- The bone of a gripping finger in a prosthetic hand. Index and middle finger have the same shape and turn together.
- Datum: the pivot. Distances run ahead (away from the wrist) and down (toward the palm).
- Pivot: a pressed-in bush, 8 mm across.
- Tie between the fingers: an M3 stud, 10.2 mm behind the pivot and 0.2 mm down.
- Soft finger around it: its hollow is 10 mm wide and runs through (23, 2), (38, 7), (52, 28) and (55, 46), narrowing from 13 to 8 mm in thickness.
- A rubber tip, to be carried firmly, starts at (53.5, 37).
- Loads: a 150 N forward pull at the fingertips, 54 mm below the pivot, shared by two fingers; 50 N sideways at (53.5, 37), on one finger.
- Quantity: 600 a year.

The finger's curve lies in one plane, so it can be cut from flat sheet, and one outline serves both fingers. The laser cuts 4 mm 7075; the bush and stud holes are then finished in a jig, and the blade is tumbled and anodised.

The blade follows the middle of the hollow. It is 13 mm wide round the bush, 6.2 mm at the narrowest place behind the knuckle, and 6 mm at the last joint. The sideways knock bends the 6.2 mm section to about 130 MPa, or 170 MPa with the twist.

The last part is a tang 3.2 mm wide that reaches almost 9 mm into the rubber tip, so the pinch bears on metal. Its root is the weakest section. The forward pull gives 75 N × 22 mm / 6.8 mm³ ≈ 240 MPa there. That is half the yield of 7075, but would nearly use up 6061. Fillets of 3.2 mm ease the step.

The stud's hole is a close 3.1 mm, so that the two fingers stay in line.

The model, in build123d:

```python
"""Finger blade. The solid's origin is the pivot, on one face of the blade; x runs back toward the wrist and y up toward the back of the hand.
The layout's points below run the same ways, but count from the middle of the wrist face."""

import math
from build123d import *

M3_CLOSE = 3.1
LEAD_IN = 0.3
PULLEY_AT, THUMB_PIVOT, FINGER_PIVOT = Vector(-36, 2), Vector(-57, -8), Vector(-80, 19)
BUSH_D = 8
CRANK, CRANK_ANGLE = 8, -96  # four degrees past dead centre: the shut hand is locked
DRIVE_LINK = 15
COUPLING_LINK = 30
THUMB_TAIL, THUMB_ARM, THUMB_ARM_ANGLE, FINGER_TAIL = 24, 12, 195, 9.7
SPACER_ECCENTRIC = 0.5
BLADE_T = 4
FINGER_LINE = [(*tuple(FINGER_PIVOT)[:2], 6.5), (-96, 15.3, 3.1), (-117.5, 12, 3.7), (-132, -9, 3)]
FINGER_TIP_HEADING = 260.5
FINGER_TAIL_RADIUS = 6
BLADE_FILLET = 4
TANG_FILLET = 3.2
FINGER_CAP_START = 9.1
TANG_WIDTH = 3.2
FINGER_TANG = 9


def polar(centre, radius, angle):
    return Vector(centre) + Vector(radius, 0).rotate(Axis.Z, angle)


def bearing(a, b):
    return math.degrees(math.atan2(b.Y - a.Y, b.X - a.X))


def meet(a, arm, b, link, side):
    """Where an arm about a and a link from b are pinned together."""
    apart = (b - a).length
    return polar(a, arm, bearing(a, b) + side * math.degrees(math.acos((arm ** 2 + apart ** 2 - link ** 2) / (2 * arm * apart))))


def linkage(turn):
    """Crank pin, thumb's tail pin, thumb's arm pin and finger spacer, with the pulley turned from shut."""
    cranks = [polar(PULLEY_AT, CRANK, CRANK_ANGLE + t) for t in (0, turn)]
    shut, tail = (meet(THUMB_PIVOT, THUMB_TAIL, crank, DRIVE_LINK, -1) for crank in cranks)
    arm = polar(THUMB_PIVOT, THUMB_ARM, THUMB_ARM_ANGLE + bearing(THUMB_PIVOT, tail) - bearing(THUMB_PIVOT, shut))
    return cranks[1], tail, arm, meet(FINGER_PIVOT, FINGER_TAIL, arm, COUPLING_LINK, 1)


CRANK_PIN, TAIL_PIN, ARM_PIN, SPACER_AT = linkage(0)
SPACER_HEADING = bearing(FINGER_PIVOT, SPACER_AT)
STUD_AT = polar(SPACER_AT, SPACER_ECCENTRIC, SPACER_HEADING)  # the spacer's own axis; SPACER_AT is its journal's
FLIP = Rot(180, 0, 0)


def digit_tip(line, heading, start):
    """Where a digit's cap begins; x points along the tip."""
    return Pos(polar(line[-1][:2], start, heading)) * Rot(0, 0, heading)


FINGER_TIP = digit_tip(FINGER_LINE, FINGER_TIP_HEADING, FINGER_CAP_START)


def bars(*chains, blend=0):
    """Tapered bars with round ends through chains of (point, radius), blended where they meet."""
    with BuildSketch() as sketch:
        for chain in chains:
            for (a, ra), (b, rb) in zip(chain, chain[1:]):
                way, spread = bearing(a, b), math.degrees(math.acos((ra - rb) / (b - a).length))
                with BuildLine():
                    near = ThreePointArc(polar(a, ra, way + spread), polar(a, -ra, way), polar(a, ra, way - spread))
                    far = ThreePointArc(polar(b, rb, way - spread), polar(b, rb, way), polar(b, rb, way + spread))
                    Line(near @ 1, far @ 0)
                    Line(far @ 1, near @ 0)
                make_face()
        if blend:
            edges = sketch.wire().order_edges()
            corners = [a @ 1 for a, b in zip(edges, [*edges[1:], edges[0]]) if (a % 1).get_angle(b % 0) > 2]
            fillet([sketch.vertices().sort_by_distance(p)[0] for p in corners], blend)
    return sketch.sketch


def turned(profile):
    """A solid of revolution about z from (radius, z) points."""
    with BuildPart() as part:
        with BuildSketch(Plane.XZ):
            Polygon(*profile, align=None)
        revolve(axis=Axis.Z)
    return part.part


def lead_in(d, size=LEAD_IN):
    """The chamfer at the mouth of a bore, down from z = 0."""
    return turned([(0, 0), (d / 2 + size, 0), (0, -d / 2 - size)])


def digit_outline(line, tip, tang, tail_radius, *tails):
    """A digit about its pivot: the blade, the tang that takes the cap, and the arms for the links."""
    pivot = Vector(line[0][:2])
    chain = [(Vector(x, y) - pivot, r) for x, y, r in line]
    blade = bars(chain, *[[chain[0], (p - pivot, tail_radius)] for p in tails], blend=BLADE_FILLET)
    with BuildSketch() as sketch:
        add(blade)
        with Locations(Pos(-pivot) * tip * Pos(tang, 0)):
            Rectangle((tip.position - Vector(line[-1][:2])).length + tang, TANG_WIDTH, align=(Align.MAX, Align.CENTER))
        end, radius = chain[-1]
        fillet(sketch.vertices().sort_by_distance(end + Plane(tip).x_dir * radius)[:2], TANG_FILLET)
    return sketch.sketch


def finger_outline():
    return digit_outline(FINGER_LINE, FINGER_TIP, FINGER_TANG, FINGER_TAIL_RADIUS, STUD_AT)


with BuildPart() as blade:
    extrude(finger_outline(), BLADE_T, dir=(0, 0, 1))
    Hole(BUSH_D / 2)
    with Locations(FLIP, Pos(0, 0, BLADE_T)):
        add(lead_in(BUSH_D), mode=Mode.SUBTRACT)
    with Locations(STUD_AT - FINGER_PIVOT):
        Hole(M3_CLOSE / 2)

result = blade.part
```
